A small part is needed between a spring and a bearing at the back of a motor. Distances run rearward from the bearing's rear face.

The bearing's inner ring turns with the shaft and is 10.4 mm across. Its fixed outer ring begins at 14.4 mm diameter, flush with the inner one. The wave washer, 8.2 mm bore and 14 mm outside, has its near side at 1.2 mm and pushes with 25 N. It lies in a 14.4 mm recess in the rotor's hub, whose face is at 1.5 mm. The shaft is 7.995 mm.

When somebody pulls the shaft with 50 N, the hub moves toward the bearing. Stop it well before 0.5 mm, where the rotor would touch the stator. All of this turns together at 8,650 rpm. Yearly quantity: 1,500.

The spring's push must reach the inner ring alone, yet the stop has to catch the hub outside its 14.4 mm recess. One diameter can't do both, so the part is stepped. A nose 10 mm across and 0.4 mm high touches the inner ring. Behind it a rim, 16 mm across and 0.8 mm thick, carries the washer and stays 0.4 mm clear of the fixed outer ring.

The total length is 1.2 mm, so the rim stands 0.3 mm off the hub's face. A hard pull ends there, with 0.2 mm left before the rotor touches. The rim overlaps the hub by 0.8 mm all round, about 38 mm², which at 50 N is little more than 1 MPa.

Brass C360 is strong enough for that and cuts cleanly at this size. The part is drilled, stepped and parted from bar, then faced to length, since its length sets both preload and stop. The 8.1 mm bore slides on the shaft.

The part in FreeCAD (millimetres):

```python
"""Spacer. Z runs forward: the rim's washer side is at 0, and the nose meets the bearing's rear face at 1.2."""

import FreeCAD as App
import Part
from FreeCAD import Vector

BODY_L = 60
REAR_L = 8.5
TUBE_END = 50
RECESS_H = 0.3
WASHER_D = 10
WAVE_H = 0.6
SPACER_D, SPACER_BORE, SPACER_NOSE = 16, 8.1, 0.4
WAVE_Z = REAR_L - RECESS_H
SPACER_L = BODY_L - TUBE_END - WAVE_Z - WAVE_H

rim = Part.makeCylinder(SPACER_D / 2, SPACER_L - SPACER_NOSE)
nose = Part.makeCylinder(WASHER_D / 2, SPACER_L)
bore = Part.makeCylinder(SPACER_BORE / 2, SPACER_L + 2, Vector(0, 0, -1))
spacer = rim.fuse(nose).removeSplitter().cut(bore).removeSplitter()

result = spacer
Part.show(result)
```
